- Trim ring for the desk stand of a hand-held pipette controller. It covers the gap between the stand's body and the cup that holds the parked unit, and it shows in a second colour. We have no two-shot moulding.
- Datum: x from the front of the stand's foot, z from the bench, in mm.
- Body: its upper edge is an oval, 81 long, 47 wide and 1.5 thick. It climbs from z = 16 in front, through 27.5 at x = 17.5 and 41.7 at x = 42.5, to 43 at the rear.
- Four holes in the body, 2.8 wide for the first 3.2, then narrower: mouths at x = 16.5, y = ±13.2, z = 30, and at x = 75, y = ±10.5, z = 45.6.
- Cup: already in place, 34 wide, from x = 18.4 to 70, and rising above the ring.
- Handling knocks only; wiped with 70% ethanol.
- 20,000 a year.

The second colour decides that this is a piece of its own: without two-shot moulding it cannot be part of the body. It is injection moulded in ABS and cemented on.

- **Seat.** The lower edge follows the body's climbing oval, so the outsides meet flush. Four 2.7 mm pegs enter the 2.8 mm holes by 3 mm. That leaves 0.2 mm below them, so the ring lands on its edge and not on the pegs.
- **Shape.** The sides lean in 19 degrees, which also frees them from the mould. The top is 1.8 mm thick and climbs toward the rear, as the body's edge does.
- **Opening.** It measures about 64 by 37 mm. The cup passes with just over 1 mm at each side, about 7 mm in front and 5 mm behind. The body alone places the ring, so a cup standing slightly off cannot hold it up.

The mould parts along the lower edge, where the joint hides the line.

The part in build123d (millimetres):

```python
"""Stand rim. The front of the stand's foot is at x = 64.5 here, so x is 64.5 more than in the brief; z is from the bench."""

import math
from build123d import *

UP = (Align.CENTER, Align.CENTER, Align.MIN)
DOWN = (Align.CENTER, Align.CENTER, Align.MAX)
HATCH_HALF = 12
RING_CORD = 1.2
STEM_D = 2.5
STAND, STAND_TAPER = (64.5, 151, 27.5, 55, 2.9, 3.3), math.tan(math.radians(5))
STAND_SEAM = [(58, 10), (68, 17.8), (82, 27.5), (95, 35.8), (107, 41.7), (118, 43.6), (133, 43.7), (154, 42.7)]
RIM_TOP = [(58, 23.3), (70, 28.5), (79, 32.6), (91, 39.6), (104, 46.7), (116, 49.5), (133, 49.2), (154, 47.3)]
RIM_OPENING, RIM_TAPER, RIM_WALL = (76, 140, 18.3, 38, 2.6, 2.6), math.tan(math.radians(19)), 1.8
RIM_PEGS, PEG_D, PEG_L = [(81, 13.2, 30, 9.5), (139.5, 10.5, 45.6, 4.5)], 2.8, 3  # x, y, top of the boss, depth of its hole


def look_up(table, x):
    """The row at x in a table, between its neighbours."""
    a, b = next((pair for pair in zip(table, table[1:]) if x <= pair[1][0]), table[-2:])
    return [p + (q - p) * (x - a[0]) / (b[0] - a[0]) for p, q in zip(a[1:], b[1:])]


def curve(poles):
    return Edge.make_bspline(poles, [0] * 3 + list(range(len(poles) - 2)) + [len(poles) - 3] * 3, 3)


def flank(length, half, crest, full_a, full_b, past=0.0, lean=0.0):
    """Poles of half an oval: fullness 2 is an ellipse, 6 nearly square."""
    def quarter(depth, full):
        rise = [(depth * (1 - math.cos(t) ** (2 / full)), half * math.sin(t) ** (2 / full)) for t in map(math.radians, (8, 25, 45, 65, 82))]
        return [(u + lean * v * (1 - u / depth), v) for u, v in [(0, -past), (0, 0.4 * rise[0][1]), *rise]]
    return [*quarter(crest, full_a), (crest, half), *[(length - u, v) for u, v in quarter(length - crest, full_b)[::-1]]]


def oval(outline, z=lambda x: 0, inset=lambda x: 0):
    """A closed outline of the stand, at a height and drawn in by an inset that may change along it."""
    side = [Vector(outline[0] + u, v) for u, v in flank(outline[1] - outline[0], *outline[2:])]
    ring = side + [Vector(p.X, -p.Y) for p in side[-2:0:-1]]
    inward = [(ring[(k + 1) % len(ring)] - ring[k - 1]).normalized().rotate(Axis.Z, -90) for k in range(len(ring))]
    poles = [p + n * inset(p.X) + Vector(0, 0, z(p.X)) for p, n in zip(ring, inward)]
    return Wire([curve(poles + poles[:1])])


def tub(outline, *levels):
    """A solid through one outline at several heights, each with its inset."""
    return Solid.make_loft([oval(outline, lambda x: z, lambda x: inset) for z, inset in levels], ruled=True)


def sunk(table, depth):
    """The spline through a table's x, z, moved down square to itself."""
    line = Edge.make_spline([(row[0], 0, row[1]) for row in table])
    return Edge.make_spline([line @ (k / 30) - (line % (k / 30)).cross(Vector(0, 1, 0)) * depth for k in range(31)])


def above(table, depth=0, lean=(0, 0)):
    """All that lies above that spline. With a lean it rises or, if negative, falls toward +y, as draft."""
    line, way = sunk(table, depth), Vector(lean[0], 1, lean[1])
    a, b = line @ 0, line @ 1
    corners = [b, (160, 0, b.Z), (160, 0, 190), (a.X, 0, 190), a]
    face = Face(Wire([line, *[Edge.make_line(p, q) for p, q in zip(corners, corners[1:])]]))
    return Solid.extrude(face.translate(Vector(0, HATCH_HALF + 1, 0) - way * 45), way * 65)


def seam_z(x):
    return look_up(STAND_SEAM, x)[0]


def rim_form(inset):
    """Flush with the stand at their seam, and leaning in from there."""
    def ring(rise, z):
        return oval(STAND, z, lambda x: STAND_TAPER * seam_z(x) + RIM_TAPER * rise + inset)
    return Solid.make_loft([ring(-3, lambda x: 0), ring(-3, lambda x: seam_z(x) - 3), ring(15, lambda x: seam_z(x) + 15), ring(15, lambda x: 65)], ruled=True)


def make_o_ring():
    with BuildPart() as ring:
        Torus((STEM_D + RING_CORD) / 2, RING_CORD / 2)
    return ring.part


ring = make_o_ring()

inside = rim_form(RIM_WALL) - above(RIM_TOP, RIM_WALL)
with BuildPart() as pegs:
    for x, y, top, _ in RIM_PEGS:
        with Locations((x, -y, top), (x, y, top)):
            Cylinder(PEG_D / 2 - 0.05, PEG_L, align=DOWN)
            Cone(PEG_D / 2 - 0.05, PEG_D / 2 + 0.1, 8, align=UP)
tools = [above(RIM_TOP), inside - pegs.part, tub(RIM_OPENING, (20, 0.2), (55, -0.2))]
with BuildPart() as rim:
    add(rim_form(0))
    add(above(STAND_SEAM), mode=Mode.INTERSECT)
    add(pegs.part)
    for tool in tools:
        add(tool, mode=Mode.SUBTRACT)

result = rim.part
```
